- Guides a sliding bar and holds down the spring that keeps the bar where it is set. Two per mechanism, 2,000 a year.
- Datum: top of the steel floor that the part stands on. The floor is 5 mm thick, tapped M5 through on the part's axis.
- The bar is 4 mm thick and has a slot 10.3 mm wide.
- On the bar lies a 2 mm washer, 10.5 mm bore.
- On the washer stands a spring, 14 mm outside and 11.2 mm inside. It must be held at 10 mm length, where it pushes about 52 N.
- The slot's end strikes the part with up to 80 N of hand force.
- A key reaches it only from above. Indoors, greased.

The heights add up directly: 4 mm of bar, 2 of washer and 10 of spring put the underside of the head at 16 mm. Because the stud stands on the floor, tightening its screw cannot change the spring's length.

The body is 10 mm in diameter, which gives 0.3 mm of play in the slot and passes through washer and spring. The head is 16 mm across, wider than the 14 mm spring, and 4 mm thick.

A 5.5 mm hole runs right through for an M5 screw from above. With a total height of 20 mm, a standard 25 mm screw uses the full 5 mm of thread in the floor.

It is a plain stepped shape, so I turn it from 11SMnPb30 bar, which cuts quickly.

CAD program (OpenSCAD, mm):

```openscad
// Guide stud.

$fn = 96;

CLEAR = 5.5;  // ISO 273 clearance hole for M5
STUD_D = 10;
STUD_H = 16;
STUD_HEAD = 16;
STUD_L = 20;
eps = 0.01;

// A length of one diameter along z.
module barrel(d, start, end) {
    translate([0, 0, start])
        cylinder(d = d, h = end - start);
}

difference() {
    union() {
        barrel(STUD_D, 0, STUD_H + eps);
        barrel(STUD_HEAD, STUD_H, STUD_L);
    }
    barrel(CLEAR, -eps, STUD_L + eps);
}
```
